The last link of a kitchen robot arm is a cup between the final joint and the tool flange, with a small circuit board inside. Datum: axis and upper face, z up.

- Joint above, Ø85: Ø36 spigot 3 long, eight M3 threads on 28.5 mm radius at ±22.5°, ±67.5°, ±90° and ±112.5°, and a 3 mm dowel at 34 mm, 0°, standing out 4 mm.
- Four thin wires come down the axis through a grommet made for an 8 mm hole in a 1.5 mm wall.
- Board Ø60, on four 5 mm spacers with M2.5 studs at 24 mm radius, 45°.
- Tool flange below at z = −23: Ø63 spigot 2 long, six M3 screws on 36 mm radius from 30°.
- M8 panel socket on the +x side at z = −13, seated at x = 41.
- A zero mark on the −y side.
- Peak 65 Nm, IP54. 400 a year.

I turn this from 6061 bar. It is round and only 23 mm high, and 400 a year do not call for a casting.

The outside carries on the joint's Ø85. The room is Ø63, which fits the board and the flange's spigot. That leaves an 11 mm wall, enough for the six M3 threads from below and for the M8 socket's thread. The socket sits in a Ø14 flat, so its hexagon seats square.

The floor is 6 mm thick under the eight joint screws: 8 × 3,000 × 0.15 × 0.0285 = 103 Nm by friction, against 65. Only in the middle is it sunk 4.5 mm from above, which clears the spigot and leaves the 1.5 mm that the grommet needs.

A groove 0.8 mm deep at the room's lower rim takes a 1 mm O-ring, squeezed by a fifth. The outside is painted.

The model, in build123d:

```python
"""Tool housing."""

from types import SimpleNamespace as Sizes
from build123d import *

SHOULDER_HEIGHT = 169.2
UPPER_ARM = 425
FOREARM = 392
BASE_ANGLE, SHOULDER_LEAN, ELBOW_BEND = 8, 25, 74
WRIST_PITCH = 90 - SHOULDER_LEAN - ELBOW_BEND  # the tool hangs plumb
PITCH = {2: 0.4, 2.5: 0.45, 3: 0.5, 4: 0.7, 5: 0.8, 6: 1, 8: 1.25}
CLEAR = {2: 2.4, 2.5: 2.9, 3: 3.4, 4: 4.5, 5: 5.5, 6: 6.6, 8: 9, 10: 11}
LEAD = 0.4  # lead-in chamfer
LARGE = Sizes(
    name="Large", radius=59, port=70, height=78.4, end=7.4, blend=9, band=2.5,
    cap_top=1.03, cap_wall=2.5, cap_screw=3, cap_screws=((52, 30), (-44, 35)),  # the rear pair stands 5 further out, past the motor
    wall=5, boss=4.5, boss_depth=11, ledge=7.5,
    port_wall=8, pilot=52, port_screw=5, port_circle=40, dowel=4, dowel_at=48,
    flange=9.5, wiper=3, wiper_free_bore=100, spline=86, spline_screw=4, spline_circle=38.5, nose_seal=(22, 28, 4),
    gear=110, gear_length=34, teeth=64, gear_screw=4, gear_screws=(30, 22), gear_circle=51, gear_step=26, brim=4, roller=3.5, cam=(13.5, 25.5),
    seat_play=0.1, sleeve=90, sleeve_flange=5, register=2, shield=4.5, bearing=(25, 37, 7), inner_ring=28.8, seal=(25, 32, 4),
    stator=76, air_gap=45, stack_length=24, winding=3.5, rotor_bore=28, lead_slot=10,
    shaft_bore=20, shaft_end=24, circlip=(22.9, 1.2, 3), tube=(18, 14), hub_bearing=(20, 27, 4), hub_inner_ring=22.6,
    preload_washer=(0.5, 4, 3.35, 200), brake_washer=(0.6, 3, 3.15, 250),  # strip, waves, free height, newtons at work
    star=1.5, clutch=52, clutch_plate=2, land=3, nut=(32, 2.5), brake_spring=2, brake_spring_d=33, pin=4, pin_at=33, solenoid=(16, 20, 8),
    motor_ring=38, output_ring=30, pillar=(3, 13, 10, 5), board_pillar=(3, 10, 8, 5), pillar_circle=41, plate_dowel=20, tie_y=15.5, bundle=6.8)
SMALL = Sizes(
    name="Small", radius=42.5, port=49, height=61.7, end=5.7, blend=5, band=2,
    cap_top=1.08, cap_wall=2, cap_screw=2.5, cap_screws=((37.5, 19.5), (-31.5, 24.5)),  # the rear pair stands 5 further out, past the motor
    wall=4, boss=3.5, boss_depth=9, ledge=6.5,
    port_wall=6, pilot=36, port_screw=3, port_circle=28.5, dowel=3, dowel_at=34,
    flange=7.5, wiper=2.5, wiper_free_bore=72, spline=60, spline_screw=3, spline_circle=27, nose_seal=(15, 21, 3),
    gear=80, gear_length=26.5, teeth=44, gear_screw=3, gear_screws=(25, 18), gear_circle=37, gear_step=19.5, brim=3.5, roller=2.5, cam=(11, 20),
    seat_play=0.06, sleeve=62, sleeve_flange=4, register=1.5, shield=4, bearing=(17, 26, 5), inner_ring=19.9, seal=(17, 23, 3),
    stator=50, air_gap=31, stack_length=14, winding=4, rotor_bore=19, lead_slot=7,
    shaft_bore=13, shaft_end=16, circlip=(15.2, 1, 2.2), tube=(12, 9), hub_bearing=(15, 21, 4), hub_inner_ring=17.2,
    preload_washer=(0.5, 3, 3.2, 100), brake_washer=(0.35, 3, 2.4, 85),
    star=1.2, clutch=32, clutch_plate=1.5, land=2, nut=(23, 2), brake_spring=1.5, brake_spring_d=22, pin=3, pin_at=22.5, solenoid=(13, 16, 6),
    motor_ring=26, output_ring=23, pillar=(2.5, 11, 8, 4), board_pillar=(2.5, 9, 8, 4), pillar_circle=28, plate_dowel=18, tie_y=11.3, bundle=3.6)
SHIELD_PILOT = 1.5
WAVE = 2
RING_WIDTH = 3
PLATE = 3
SHIELD_LIP = 1
RUN_GAP = 0.5
BEARING_FLANGE = 0.8
for s in (LARGE, SMALL):
    s.gear_top = s.flange + s.gear_length
    s.hat = s.gear_top - s.brim
    s.gear_pilot = s.spline + 4
    s.seat = s.gear_top + s.sleeve_flange
    s.pocket = s.flange - s.nose_seal[2]
    s.nose = s.cam[1] + 2  # seal, wave spring and front bearing lie inside the flexspline
    s.spring_at = s.nose + s.seal[2] + 1
    s.front_bearing = s.spring_at + WAVE
    s.floor = s.gear_top + 1
    s.stack = (s.floor + RUN_GAP + s.winding, s.floor + RUN_GAP + s.winding + s.stack_length)
    s.sleeve_top = s.stack[1] + s.winding + 1 + SHIELD_PILOT
    s.shield_top = s.sleeve_top + s.shield
    s.rear_bearing = s.shield_top - s.clutch_plate - SHIELD_LIP - s.bearing[2]
    s.flats = s.nose_seal[0] + 0.1
    s.star_at = s.shield_top + RUN_GAP
    s.clutch_at = (s.star_at - s.clutch_plate, s.star_at + s.star)
    s.ring_at = s.clutch_at[1] + s.clutch_plate + s.brake_spring
    s.circlip_at = s.cam[0] - s.circlip[1]
    s.nut_at = s.ring_at + RING_WIDTH
    s.shaft_top = s.nut_at + s.nut[1]
    s.pin_tip = s.clutch_at[1] + RUN_GAP
    s.throw = s.pin_tip - s.shield_top + 1
    s.plate_at = s.shield_top + s.pillar[1]
    s.plate_top = s.plate_at + PLATE
    s.hub_at = s.plate_at - BEARING_FLANGE
    s.collar_at = s.plate_top + RUN_GAP + RING_WIDTH
    s.board_at = s.plate_top + s.board_pillar[1]
    s.journal = s.tube[0] - 1
    s.ring_seat = s.hub_bearing[0] + 1.5
    s.motor_head_at = s.motor_ring / 2 + 3.5
    s.output_head_at = s.output_ring / 2 + 4
LARGE.sockets = dict(J1=(-26, LARGE.tie_y), J2=(-26, -LARGE.tie_y), J3=(0, 31), J4=(30, 15), J5=(-15, -29), J6=(0, -29), J7=(-27.5, 3))
SMALL.sockets = dict(J1=(-18.5, 10), J2=(-17, -SMALL.tie_y), J3=(-1, 22), J4=(22, 11.2), J5=(-10, -20.5), J6=(0, -18))
LARGE.pins = {**dict.fromkeys(("J1", "J2"), "+48V " * 4 + "CANH " + "GND " * 4 + "CANL"), "J7": "+48V_WRIST +48V_WRIST CANH GND GND CANL"}
SMALL.pins = {"J1": "+48V +48V CANH +48V_TOOL GND GND CANL GND", "J2": "+48V +48V CANH GND GND CANL"}
PORT_ANGLES = (22.5, 67.5, 90, 112.5, -112.5, -90, -67.5, -22.5)
LARGE.stage, SMALL.stage = (8.4, 7.6, -14.5), (6, 4.5, -10.2)
ZERO_MARK = (2, 6, 0.5)  # width, length and depth of the notch that a joint is zeroed by
RIM_OFFSET = 0.175
FOOT_HEIGHT = SHOULDER_HEIGHT - LARGE.height
BED = (317, 277, 20)
TOOL_CUP = 23
TOOL_SOCKET = (41, -13)
TOOL_MARK = -9
TOOL_ROOM = 63
TOOL_SCREWS = 36
TOOL_SPACER_AT = 24
TOOL_SPACERS = (45, 135, 225, 315)
O_GROOVE = (1.4, 0.8)
TOOL_GROMMET = (2.1, 8, 11, 1.5, 1.2)  # bore, hole, rim, the floor that it sits in, lip
FLIP, TO_X = Rot(180, 0, 0), Rot(0, 90, 0) * Rot(0, 0, 180)


def polar(radius, angle, z=0):
    return Rot(0, 0, angle) * Pos(radius, 0, z)


def ring_of(radius, z, count, start):
    return [polar(radius, start + 360 * k / count, z) for k in range(count)]


def port_ring(s, z=0):
    return [polar(s.port_circle, angle, z) for angle in PORT_ANGLES]


def port_of(s):
    """The side port's face, z pointing out of it."""
    return Pos(s.port, 0, s.height) * TO_X


def rim_of(s, height=0):
    """The oblique face that the cap sits on."""
    return Plane((0, 0, height), x_dir=(1, 0, 1), z_dir=(-1, 0, 1)).offset(RIM_OFFSET * s.radius)


ELBOW_PORTS = [Pos(0, 0, -LARGE.port) * Rot(0, 180, 0), Pos(LARGE.port, 0, 0) * TO_X]
FOOT = Pos(0, 0, BED[2])
FOOT_PORT = Pos(0, 0, FOOT_HEIGHT) * Rot(0, 0, 180)
OUT1 = FOOT * FOOT_PORT
J1 = OUT1 * Rot(0, 0, BASE_ANGLE + 90)
OUT2 = J1 * port_of(LARGE)
J2 = OUT2 * Rot(0, 0, -SHOULDER_LEAN)
J3 = J2 * Pos(UPPER_ARM, 0, 0) * Rot(0, 0, 180)
OUT3 = J3 * Rot(0, 0, -ELBOW_BEND)
ELBOW = OUT3 * ELBOW_PORTS[0].inverse()
J4 = ELBOW * Pos(FOREARM, 0, -SMALL.height) * Rot(0, 0, 180)
OUT4 = J4 * Rot(0, 0, WRIST_PITCH)
J5 = OUT4 * port_of(SMALL).inverse()
OUT5 = J5 * Rot(0, 0, -90)
J6 = OUT5 * port_of(SMALL).inverse()
OUT6 = J6 * Rot(0, 0, 180 - BASE_ANGLE)


def broken(points):
    """A half section's corners (r, z); a third number is a chamfer on that corner."""
    out = []
    for before, corner, after in zip(points[-1:] + points[:-1], points, points[1:] + points[:1]):
        here = Vector(corner[:2])
        out += [here + (Vector(p[:2]) - here).normalized() * corner[2] for p in (before, after)] if len(corner) > 2 else [here]
    return [(p.X, p.Y) for p in out]


def turned(points):
    with BuildPart() as part:
        with BuildSketch(Plane.XZ):
            Polygon(*broken(points), align=None)
        revolve(axis=Axis.Z)
    return part.part


def drilled(d, depth):
    """A blind hole down from z = 0, with the drill's point."""
    return turned([(0, 0), (0, -depth - 0.18 * d), (d / 2, -depth), (d / 2, 0)])


def tapped(d, depth):
    """A blind thread down from z = 0; its core hole goes three pitches further."""
    core, bottom = d - PITCH[d], depth + 3 * PITCH[d]
    return turned([(0, 0), (0, -bottom - 0.18 * core), (core / 2, -bottom), (core / 2, -depth), (d / 2, -depth), (d / 2, 0)])


ON, UNDER = (Align.CENTER, Align.CENTER, Align.MIN), (Align.CENTER, Align.CENTER, Align.MAX)
TOOL_HOUSING_SECTION = [(TOOL_ROOM / 2, O_GROOVE[1] - TOOL_CUP, 0.2), (TOOL_ROOM / 2 + O_GROOVE[0], O_GROOVE[1] - TOOL_CUP), (TOOL_ROOM / 2 + O_GROOVE[0], -TOOL_CUP),
                        (SMALL.radius, -TOOL_CUP, 1.5), (SMALL.radius, 0, LEAD), (SMALL.pilot / 2, 0, LEAD),
                        (SMALL.pilot / 2, TOOL_GROMMET[3] - SMALL.port_wall), (TOOL_GROMMET[1] / 2, TOOL_GROMMET[3] - SMALL.port_wall),
                        (TOOL_GROMMET[1] / 2, -SMALL.port_wall), (TOOL_ROOM / 2, -SMALL.port_wall)]
LARGE.housings, LARGE.outputs = [J1, J2, J3], [OUT1, OUT2, OUT3]
SMALL.housings, SMALL.outputs = [J4, J5, J6], [OUT4, OUT5, OUT6]
LARGE.ports = [OUT1, OUT2, J2 * port_of(LARGE), J3 * port_of(LARGE), OUT3, ELBOW * ELBOW_PORTS[1]]
SMALL.ports = [J4 * port_of(SMALL), OUT4, OUT5, OUT6]
LARGE.rims = [frame * rim_of(LARGE, LARGE.height).location for frame in LARGE.housings] + [ELBOW * rim_of(LARGE).location]
SMALL.rims = [frame * rim_of(SMALL, SMALL.height).location for frame in SMALL.housings]

s = SMALL
thread, dowel = tapped(3, 7), drilled(s.dowel + 0.05, 4.5)
with BuildPart() as part:
    add(turned(TOOL_HOUSING_SECTION))
    with Locations(*port_ring(s)):
        Hole(CLEAR[s.port_screw] / 2)
    with Locations(*[polar(TOOL_SPACER_AT, a) for a in TOOL_SPACERS]):
        Hole(1.25)
    with Locations((s.dowel_at, 0)):
        add(dowel, mode=Mode.SUBTRACT)
    with Locations(*ring_of(TOOL_SCREWS, -TOOL_CUP, 6, 30)), Locations(FLIP):
        add(thread, mode=Mode.SUBTRACT)
    with Locations(Pos(TOOL_SOCKET[0], 0, TOOL_SOCKET[1]) * TO_X):
        Cylinder(7, 5, align=ON, mode=Mode.SUBTRACT)
        Cylinder(4, 12, align=UNDER, mode=Mode.SUBTRACT)
    with BuildSketch(Plane.XZ.offset(s.radius - ZERO_MARK[2])), Locations((0, TOOL_MARK)):
        SlotOverall(ZERO_MARK[1], ZERO_MARK[0], rotation=90)
    extrude(amount=1, mode=Mode.SUBTRACT)

result = part.part
```
